This is a toy dragon's right trunk and half its gearbox. Points are (x,y) in mm from the chest's bottom centre, x tailward; depths run from the middle plane.

- Left half: 3 mm pins at (1.5,96.8), (36.4,93.2), (41.5,74), (2,52.4), (-20,116.5).
- 3 mm axles, shoulders 9.15 deep, ends 12: (12,71.9), (6.1,80.5), (-10,88); and (-3.5,69.1), which passes through.
- Cam hub: 4.4 mm, 15 to 17.4 deep, at (14,91.5).
- Motor: 20.4x15.4x25.1, front at (23,71.5), shaft at 135°.
- Jaw journal: 7 mm, (-28.5,102).
- Wing: hinges at (14,104.5), 4.5 deep; its fin reaches the cam.
- At depth 12, 3 mm joints: chest (13,60), (22.5,52.5); head (-15.6,111.2), (-15.6,118.4), (-23.2,117). Throat, 2.4 mm: (-13.8,72.2), (-17.6,74.6).
- Leg pegs, 3 mm, depth 19.6: (-8.2,91), (-8.2,81), (27.5,93), (34,82).
- Back crest: 1.6 web on the middle plane.
- Tail: flat rim at (46.6,78), square to a line at 14°, stands 0.3 behind the trunk's closed rear end.
- Each axle bearing carries up to 10 N; 50,000 yearly.

All the gear axles run across the body, so a half shell that parts on the middle plane can be skin and gearbox at once. One core then sets every bearing's position. It is moulded in ABS with 1.6 mm walls.

Each 3 mm axle gets a bore with 0.2 mm of play and a 0.6 mm lead-in, because four axles must find their holes together as this half closes. One bore goes right through for the driving axle. Between the bore's lead-in and the chamfer on its tip an axle bears on 1.9 mm, and a load of 10/(3 × 1.9) = 1.8 MPa needs no metal bushes.

Ribs hold the motor by its flats, and round seats take its end bosses. Above the cam a window lets the wing's fin in. A 2.6 mm hinge bar stands over it between two lugs, with 5.6 mm collars to locate the wing endways. Pins for the chest, head and throat stand on the outer face; the sockets for the left half and the legs have flats that crush to a grip.

The model, in build123d:

```python
"""Right body half."""

import math
from build123d import *

WALL = 1.6
DRAFT, POST_DRAFT = 0.7, 1.2
SHALLOW = 3  # faces to this depth need no draft
GAP = 0.15  # between pieces that lie side by side
PLAY, GEAR_PLAY = 0.3, 0.2  # of a moulded pivot, and of a gear's axle, in its bore
GRIP = 0.08  # of a peg between the flats of its socket
LEAD = 0.3  # lead-in chamfer
PEG, SMALL_PEG, PEG_LENGTH = 3, 2.4, 2.6
SOCKET_WALL = 1.2
POST = PEG + 2 * SOCKET_WALL
BODY_MOUNTS = [(13, 60), (22.5, 52.5)]
MODULE = 0.5
MOTOR_AT, MOTOR_ANGLE = (23, 71.5), 135
MOTOR_SIZE = (20.4, 15.4, 25.1)
MOTOR_PLAY = 0.15
MOTOR_BOSSES = ((6, 1.6), (10, 2))  # across and long, at the front and on the end cap
WORM_D = 5
WORM_MESH = 8
WORM_WHEEL, PINION, AXLE_GEAR, CAM_GEAR, LARGE_GEAR, SPIRAL_GEAR = 20, 12, 30, 24, 48, 40
AXLE, AXLE_END, AXLE_SEAT, AXLE_LEAD = 3, 12, 9.3, 0.6
CAMSHAFT, SPIRAL = (14, 91.5), (-10, 88)
ROD_HALF = 17.5
CAM_Z = (10.2, 15)
CAM_HUB = 4.4
KEEL_Z, LEG_SEAT = 12, 19.6
JAW, RING_R, JOURNAL = (-28.5, 102), 5.3, 7
TRUNK = [(-19, 80, 88, 96, 8), (-16, 76.5, 88, 99.8, 14.5), (-11, 74.5, 87, 101.7, 16.8),
         (-4, 73.2, 84, 102, 18.8), (6, 71.8, 82, 101.5, 19.4), (19, 68.8, 80, 101.2, 19.4),
         (30, 65.5, 80, 102.6, 19.4), (38, 63.5, 80, 99.5, 19), (44, 64, 78, 93, 17),
         (48, 65, 76, 85, 13), (51.5, 66, 72, 78, 8)]  # x, bottom, widest, top, half width
TRUNK_FULL = (1, 1)
KEEL_FLOOR, KEEL_HEEL = 48.5, 30
EAR = [(-19, 100), (-13.4, 100), (-13.4, 121, 2), (-28.5, 121, 4), (-31.5, 104), (-28.5, 102)]  # a frame round the crank; it carries the head
HEAD_PEGS, EAR_POST = [(-15.6, 111.2), (-15.6, 118.4), (-23.2, 117)], (-20, 116.5)
BODY_POSTS = [(1.5, 96.8), (36.4, 93.2), (41.5, 74), (2, 52.4)]
FORELEG_PEGS, HIND_LEG_PEGS, THROAT_PEGS = [(-8.2, 91), (-8.2, 81)], [(27.5, 93), (34, 82)], [(-13.8, 72.2), (-17.6, 74.6)]
WINDOW_X, WINDOW_Y, WINDOW_Z = (3.6, 24.4), 96.4, 8
TAIL_AT = (46.6, 78)
TAIL_ANGLE = 14
WING_HINGE = (14, 104.5, 4.5)
WING_PITCH = 3
HINGE_BAR, HINGE_HALF, HINGE_POST, HINGE_COLLAR = 2.6, 7.5, 2.4, 5.6
SPINE_WEB = 1.6
BACK_RIDGE = [(-3, 102.6), (-2.8, 98), (2.9, 98), (3, 101.9), (20, 101.4), (24, 101.9), (33.7, 102.5), (33.8, 95),
              (40.2, 93.6), (41, 99.6), (41.5, 100.2), (33, 104.6), (26, 104.2), (20, 103.4), (1, 104)]
JAW_SHUT = 27  # 25 are left when the play of journal and rod is taken up
CHEEK_R = 12.3
CRANK_R = 8.8
CRANK_BOSS = 4.8


def polar(origin, r, angle):
    return origin[0] + r * math.cos(math.radians(angle)), origin[1] + r * math.sin(math.radians(angle))


def bearing(a, b):
    return math.degrees(math.atan2(b[1] - a[1], b[0] - a[0]))


def between(a, ra, b, rb, side):
    """The point at ra from a and rb from b, left (1) or right (-1) of the line from a to b."""
    d = math.dist(a, b)
    return polar(a, ra, bearing(a, b) + side * math.degrees(math.acos((ra * ra + d * d - rb * rb) / (2 * ra * d))))


def centres(*teeth):
    return MODULE * sum(teeth) / 2


def offset_point(origin, angle, along, across):
    return polar(polar(origin, along, angle), across, angle + 90)


def motor_point(along, across):
    return offset_point(MOTOR_AT, MOTOR_ANGLE, along, across)


WORM_AXLE = motor_point(WORM_MESH, WORM_D / 2 + centres(WORM_WHEEL))
MIDDLE_AXLE = between(WORM_AXLE, centres(PINION, AXLE_GEAR), CAMSHAFT, centres(AXLE_GEAR, CAM_GEAR), 1)
LARGE_AXLE = between(MIDDLE_AXLE, centres(PINION, LARGE_GEAR), SPIRAL, centres(SPIRAL_GEAR, SPIRAL_GEAR), 1)
CRANK_MID = bearing(JAW, SPIRAL) + math.degrees(math.acos(CRANK_R / math.dist(JAW, SPIRAL)))
ROOM_Z = KEEL_Z - WALL  # inside of the keel
MOTOR_PLACE = Plane((*MOTOR_AT, 0), x_dir=(0, 0, -1), z_dir=(*polar((0, 0), 1, MOTOR_ANGLE), 0)).location
ADD = Mode.ADD
CUT = Mode.SUBTRACT


def outline(points, inset=0):
    """A polygon of (x, y) or (x, y, corner radius), moved inward by inset."""
    corners = [Vector(*p[:2]) for p in points]
    if sum(a.cross(b).Z for a, b in zip(corners, corners[1:] + corners[:1])) < 0:
        return outline(points[::-1], inset)
    runs = []
    for k, corner in enumerate(corners):
        u, v = (corner - corners[k - 1]).normalized(), (corners[(k + 1) % len(corners)] - corner).normalized()
        turn = math.atan2(u.cross(v).Z, u.dot(v))
        corner += Vector(0, 0, 1).cross(u + v) * (inset / (1 + u.dot(v)))
        r = max(points[k][2] - math.copysign(1, turn) * inset, 0.5 if inset else 0) if len(points[k]) > 2 else 0
        reach = r * math.tan(abs(turn) / 2)
        runs.append([corner - u * reach, corner + (v - u).normalized() * (r / math.cos(turn / 2) - r), corner + v * reach] if r else [corner])
    edges = []
    for run, after in zip(runs, runs[1:] + runs[:1]):
        edges += [Edge.make_three_point_arc(*run)] if len(run) > 1 else []
        edges += [Edge.make_line(run[-1], after[0])] if (run[-1] - after[0]).length > 1e-6 else []
    return Face(Wire(edges))


def oblong(x0, x1, y0, y1, r=0):
    return outline([(x, y, r) if r else (x, y) for x, y in ((x0, y0), (x1, y0), (x1, y1), (x0, y1))])


def disc(at, r):
    return Face(Wire.make_circle(r, Plane((*at, 0))))


def regular(sides, af, at=(0, 0)):
    return outline([polar(at, af / 2 / math.cos(math.pi / sides), 360 * k / sides) for k in range(sides)])


def bar(a, b, width):
    """A slot with round ends from a to b."""
    way, r = bearing(a, b), width / 2
    return outline([(*offset_point(p, way, s * r, t * r), r) for p, s, t in ((a, -1, -1), (b, 1, -1), (b, 1, 1), (a, -1, 1))])


def drafted(sketch, z0, z1, draft=None):
    """The sketch extruded from z0 to z1, narrowing toward z1."""
    depth, solids = abs(z1 - z0), []
    draft = DRAFT * (depth > SHALLOW) if draft is None else draft
    for face in sketch.faces():
        face = face if face.normal_at().Z > 0 else -face
        solid = Solid.extrude(face, (0, 0, depth))
        if draft:
            solid = solid.draft([f for f in solid.faces() if abs(f.normal_at().Z) < 0.5], Plane.XY, draft)
        solids.append((solid if z1 > z0 else solid.mirror(Plane.XY)).translate((0, 0, z0)))
    return solids


def pad(sketch, z0, z1, mode=ADD, draft=None, on=Plane.XY):
    add([on.location * solid for solid in drafted(sketch, z0, z1, draft)], mode=mode)


def pocket(sketch, z0, z1, draft=None, on=Plane.XY):
    pad(sketch, z0, z1, CUT, draft, on)


def revolved(profile, at=(0, 0)):
    """A solid of revolution about z through (radius, z) points, closed to the axis."""
    points = [(0, profile[0][1]), *profile, (0, profile[-1][1])]
    return Solid.revolve(Face(Wire.make_polygon([(r, 0, z) for r, z in points])), 360, Axis.Z).translate((*at, 0))


def taper(z0, z1, draft=DRAFT):
    return abs(z1 - z0) * math.tan(math.radians(draft)) * (abs(z1 - z0) > SHALLOW)


def post(at, d, tip, root, draft=DRAFT):
    """A round post that is d across at its tip and thickens toward its root."""
    return revolved([(d / 2, tip), (d / 2 + taper(tip, root, draft), root)], at)


def peg(at, d, root, tip):
    """A pin with a lead-in at its tip."""
    return revolved([(d / 2, root), (d / 2, tip - math.copysign(LEAD, tip - root)), (d / 2 - LEAD, tip)], at)


def bore(at, d, mouth, floor):
    """A hole with a lead-in; past the length of a peg it narrows with the core's draft."""
    way = math.copysign(1, floor - mouth)
    deep = [(d / 2, mouth + way * SHALLOW)] * (abs(floor - mouth) > SHALLOW + 0.5)
    return revolved([(d / 2 + LEAD, mouth - way * 0.1), (d / 2, mouth + way * (LEAD - 0.1)), *deep, (d / 2 - taper(mouth, floor) * len(deep), floor)],
                    at)


def socket(at, d, mouth, floor):
    """A hole for a round peg of d, with a lead-in and eight flats that the peg crushes."""
    way, deep = math.copysign(1, floor - mouth), abs(floor - mouth) > SHALLOW + 0.5
    flats = drafted(regular(8, d - GRIP, at), mouth - way * 0.1, mouth + way * SHALLOW if deep else floor, 0)[0]
    core = [post(at, d - 0.2 - 2 * taper(mouth, floor), floor, mouth + way)] * deep
    return flats.fuse(revolved([(d / 2 + LEAD, mouth - way * 0.1), (d / 2 - 0.1, mouth + way * LEAD)], at), *core)


def post_ends(places):
    """Where the posts of a half shell end: the first two stop short, to take the spines between them."""
    return [(at, SPINE_WEB / 2 if k < 2 else 0) for k, at in enumerate(places)]


def half_posts(places):
    return [post(at, POST, end, 21, POST_DRAFT) for at, end in post_ends(places)]


def half_sockets(places):
    add([socket(at, PEG, -end, -end - SHALLOW) for at, end in post_ends(places)], mode=CUT)
    add([post(at, PEG - 0.9, -7.5, -end - 1) for at, end in post_ends(places)], mode=CUT)


def smooth(rows, count=20):
    """Rows at even steps, on curves that pass through the given ones without overshooting."""
    steps = [math.hypot(b[0] - a[0], b[-1] - a[-1], b[-2] - a[-2]) for a, b in zip(rows, rows[1:])]
    rates = [[(v - u) / h for u, v in zip(a, b)] for a, b, h in zip(rows, rows[1:], steps)]
    slopes = [rates[0], *([2 * p * q / (p + q) if p * q > 0 else 0 for p, q in zip(a, b)] for a, b in zip(rates, rates[1:])), rates[-1]]
    for i in range(count):
        s, k = i * sum(steps) / (count - 1), 0
        while k < len(steps) - 1 and s > steps[k]:
            s, k = s - steps[k], k + 1
        t, h = s / steps[k], steps[k]
        yield [(1 + 2 * t) * (1 - t) ** 2 * a + t * (1 - t) ** 2 * h * p + t * t * (3 - 2 * t) * b + t * t * (t - 1) * h * q
               for a, b, p, q in zip(rows[k], rows[k + 1], slopes[k], slopes[k + 1])]


def swell(rows, full, base=0, wall=0, ends=(1, 1)):
    """A half body lofted along x through rows (x, bottom, widest, top, z of the crest), from just under z = base.
    full: how square its lower and upper shoulders are (0.55 round, 1 square). With wall: the room inside, shortened at the ends that are closed."""
    (x0, *_), (x1, *_), floor, sections = rows[0], rows[-1], base - 0.5 - wall / 4, []
    for x, low, mid, high, z in smooth(rows):
        t, w = (x - x0) / (x1 - x0), z - min(wall, 0.5 * (z - base))
        x += wall * (ends[0] * (1 - t) ** 6 - ends[1] * t ** 6) + 0.1 * wall * (ends[0] - 1 + t * (2 - sum(ends)))
        edges = []
        for rim, k in zip((low + min(wall, 0.5 * (mid - low)), high - min(wall, 0.5 * (high - mid))), full):
            lean = math.copysign(min(0.04 * k * (w - floor), 0.3 * abs(mid - rim)), mid - rim)
            edges.append(Edge.make_bezier((x, rim, floor), (x, rim + lean, floor + k * (w - floor)),
                                          (x, mid + k * (rim + lean - mid), w), (x, mid, w)))
        sections.append(Wire([*edges, Edge.make_line(edges[0] @ 0, edges[1] @ 0)]))
    return Solid.make_loft(sections)


def rim_at(z):
    split(bisect_by=Plane.XY.offset(z))


def other_hand(piece, about=Plane.XY):
    with BuildPart() as twin:
        add(mirror(piece, about, mode=Mode.PRIVATE))
    return twin.part


def motor_box(grow):
    length, half = MOTOR_SIZE[2] + MOTOR_PLAY + grow, MOTOR_SIZE[1] / 2 + MOTOR_PLAY + grow
    return [motor_point(a, b) for a, b in ((GAP + grow, half), (-length, half), (-length, -half), (GAP + grow, -half))]


def keel():
    """The part of the body that holds the gears and the motor, and reaches down into the chest."""
    box = motor_box(WALL)
    return [(-29.5, 97.2), (-24.5, 93.5, 6), (-22.8, 84, 12), (-16.2, 54, 14), (-2, KEEL_FLOOR, 8), (KEEL_HEEL, KEEL_FLOOR),
            box[1], box[2], (40, 70), (30, 90), (-13.4, 97), (-13.4, 102), (-27, 102)]


def wing_hinge(side=1):
    """Frame on the left (1) or right (-1) hinge bar, with z along it toward the tail."""
    return Plane((*WING_HINGE[:2], side * WING_HINGE[2]), x_dir=(0, 0, 1), z_dir=(*polar((0, 0), 1, -WING_PITCH), 0))


def body_half(bearings):
    """What both halves of the body share; it is also the gearbox. bearings: (place, the axle's diameter, seat and end) of each."""
    legs = FORELEG_PEGS + HIND_LEG_PEGS
    sweep = [polar(JAW, CRANK_R + 0.1, CRANK_MID + s * (JAW_SHUT / 2 + 2)) for s in (-1, 1)]
    rump = lambda inset: outline([offset_point(TAIL_AT, TAIL_ANGLE, a, b) for a, b in ((-inset, -20), (12, -20), (12, 25), (-inset, 25))])
    half = MOTOR_SIZE[1] / 2 + MOTOR_PLAY - 0.05
    ribs = [[(0, half), (-11, half), (-11, half + WALL), (WALL, half + WALL), (WALL, -half - WALL), (-5, -half - WALL), (-5, -half), (0, -half)],
            [(-15, -half), (-15, -half - WALL), (-18, -half - WALL), (-18, -half)]]
    with BuildPart() as room:
        add(swell(TRUNK, TRUNK_FULL, wall=WALL))
        add(post(JAW, 2 * (CHEEK_R + 1.2 + WALL), ROOM_Z - 0.2, 30), mode=CUT)
        pocket(rump(WALL + 0.3), 21, -2)
        pad(outline(keel(), WALL) - disc(JAW, RING_R - 0.3) + disc(SPIRAL, centres(SPIRAL_GEAR) + 1), -1, ROOM_Z)
        # Bosses, posts and the motor's pocket stand in the room
        add([post(at, d + 2.6, seat, 21) for at, d, seat, _ in bearings] + [post(CAMSHAFT, CAM_HUB + 2.6, CAM_Z[1] + GAP, 21)], mode=CUT)
        add([post(at, PEG + 2.8, CAM_Z[1] + 0.6, 21) for at in legs], mode=CUT)
        add(half_posts(BODY_POSTS), mode=CUT)
        for rib in ribs:
            pocket(outline([motor_point(a + 0.05, b) for a, b in rib]), 19, -1.5, 0.55)
    with BuildPart() as body:
        add(swell(TRUNK, TRUNK_FULL))
        add(post(JAW, 2 * (CHEEK_R + 1.2), KEEL_Z - 0.2, 30), mode=CUT)
        pocket(rump(0.3), 21, -2)
        pad(outline(keel()) + disc(JAW, RING_R) + outline(EAR), -0.5, KEEL_Z)
        add([post(at, PEG + 2 * SOCKET_WALL, LEG_SEAT, KEEL_Z - 4)
             for at in legs] + [post(at, AXLE + 2.2, AXLE_END + 1.2, KEEL_Z - 0.5) for at in (WORM_AXLE, LARGE_AXLE)])
        add(room.part, mode=CUT)
        rim_at(0)
        # The neck is open on top for the tension rod and the wires
        pocket(oblong(-35, -13, 103, 123) + oblong(-25, -13, 99, 123) + oblong(-22, -13, 94, 123) - disc(JAW, RING_R - 0.5), -1, ROOM_Z)
        pocket(bar(*sweep, CRANK_BOSS + 3 * PLAY), ROOM_Z - 0.5, KEEL_Z + 0.5)
        add(post(EAR_POST, POST, 0, ROOM_Z + 0.3, POST_DRAFT))
        add(revolved([((JOURNAL + PLAY) / 2, -0.1), ((JOURNAL + PLAY) / 2 + taper(0, KEEL_Z), KEEL_Z + 0.1)], JAW), mode=CUT)
        for at, d, seat, end in bearings:
            r = (d + GEAR_PLAY) / 2
            add(revolved([(r + AXLE_LEAD, seat - 0.1), (r, seat + AXLE_LEAD - 0.1), (r - taper(seat, end), end + 0.2)], at), mode=CUT)
        add(bore(CAMSHAFT, CAM_HUB + GEAR_PLAY, CAM_Z[1] + GAP, ROD_HALF + 0.2), mode=CUT)
        add([socket(at, PEG, LEG_SEAT, LEG_SEAT - SHALLOW) for at in legs], mode=CUT)
        add([peg(at, d, KEEL_Z - 0.2, KEEL_Z + PEG_LENGTH)
             for places, d in ((BODY_MOUNTS + HEAD_PEGS, PEG), (THROAT_PEGS, SMALL_PEG)) for at in places])
        # Seats of the motor's two bosses
        for (d, _), ends in zip(MOTOR_BOSSES, ((-1, 3), (-MOTOR_SIZE[2] - 3, 1 - MOTOR_SIZE[2]))):
            add(MOTOR_PLACE * revolved([(d / 2 + 0.05, z) for z in ends]), mode=CUT)
        # Window for the wing's fin, and the hinge above it
        pocket(oblong(*WINDOW_X, WINDOW_Y, 110), 22, WINDOW_Z)
        pocket(oblong(WINDOW_X[0] + 3.4, WINDOW_X[1] - 3.4, 94, 102.6), -1, CAM_Z[1] + 0.3)
        for end in (-1, 1):
            top = WING_HINGE[1] + 2.2 - end * 0.4
            lug = drafted(oblong(*(WING_HINGE[0] + end * x for x in (HINGE_HALF + 0.4, HINGE_HALF + HINGE_POST)), 100.3, top), 0, 9)[0]
            add(lug & Plane.YZ.location * drafted(outline([(99, -1), (top - 0.1, -1), (top - 0.3, WING_HINGE[2] + 2, 2), (99, WING_HINGE[2] + 2.6)]),
                                                  0, 30, 0)[0])
            # The holder's jaws bear on this collar at every angle, and bridge the groove that the core under the bar leaves
            r, inner = HINGE_COLLAR / 2, HINGE_HALF - taper(0, WING_HINGE[2])
            faces = [offset_point(WING_HINGE, -WING_PITCH, end * x, y) for x, y in ((inner, -5), (inner + WALL, -5), (inner + WALL, 5), (inner, 5))]
            rounded = outline([(-WING_HINGE[2], -r - 0.1), (r, -r, r - 0.1), (r, r, r - 0.1), (-WING_HINGE[2], r + 0.1)])
            add(drafted(outline(faces), 0, 9)[0] & wing_hinge().location * drafted(rounded, -12, 12, 0)[0])
            pocket(oblong(-WING_HINGE[2] - 1, 0, -HINGE_BAR / 2, HINGE_BAR / 2), end * (HINGE_HALF - 0.2), end * (HINGE_HALF + 0.2), on=wing_hinge())
        add(wing_hinge().location * revolved([(HINGE_BAR / 2, -HINGE_HALF - 1), (HINGE_BAR / 2, HINGE_HALF + 1)]))
        pocket(outline(BACK_RIDGE, -0.1), -1, SPINE_WEB / 2 + 0.02)
    return body.part


with BuildPart() as body:
    add(other_hand(body_half([(at, AXLE, AXLE_SEAT, AXLE_END) for at in (WORM_AXLE, MIDDLE_AXLE, LARGE_AXLE, SPIRAL)])))
    # Sockets for the left half's pins; the large axle comes through to drive the counter
    half_sockets(BODY_POSTS + [EAR_POST])
    pocket(disc(LARGE_AXLE, (AXLE + GEAR_PLAY) / 2), -AXLE_END, -AXLE_END - 2)

result = body.part
```
